Six small coil springs, 3.7 mm in outside diameter on a 32 mm circle, push a stack of V-packings together with 156 N. They can't press on the soft packing directly, so a ring goes between. The packing lies round a 25 mm ceramic plunger in a 38 mm bore. Its open side is a 90 degree hollow, 3 mm deep, centred on a 31.5 mm circle. Water at 138 bar has to get past the ring freely to spread the packing's lips. Between the packing's rims and the face that holds the springs there is 4.5 mm, and the ring must keep some play there as the packing settles. Three per pump, 9,000 a year.

Pressure surrounds this ring on all sides, so it carries little more than the springs' 156 N. Brass C360 resists the water, spares the plunger and turns quickly; one chucking from bar makes the whole piece.

The front is a 90 degree ridge that fills the packing's hollow. Its tip is cut flat 0.4 mm short of the bottom, so the flanks seat and spread the lips before the tip can touch. The back is flat and 6 mm wide, which holds the 3.7 mm springs with room on both sides.

Behind the packing's rims the ring is 3.5 mm thick, leaving 1 mm of play to the face that holds the springs. It is 25.5 mm inside and 37.5 mm outside. The 0.25 mm gaps let water through to the lips and keep the ring off the plunger.

CAD program (OpenSCAD, mm):

```openscad
// Male adapter.

$fn = 96;

PLUNGER_D = 25;
PACKING_D = 38;
VEE = 3;
MALE_H = 3.5;
VEE_D = (PLUNGER_D + PACKING_D) / 2;

bore = VEE_D - 2 * VEE;
outer = VEE_D + 2 * VEE;

// corners (diameter, z)
corners = [
    [bore, 0],
    [VEE_D - 0.8, 0.4 - VEE],
    [VEE_D + 0.8, 0.4 - VEE],
    [outer, 0],
    [outer, MALE_H],
    [bore, MALE_H],
];

// A solid of revolution about z
rotate_extrude()
    polygon([for (c = corners) [c[0] / 2, c[1]]]);
```
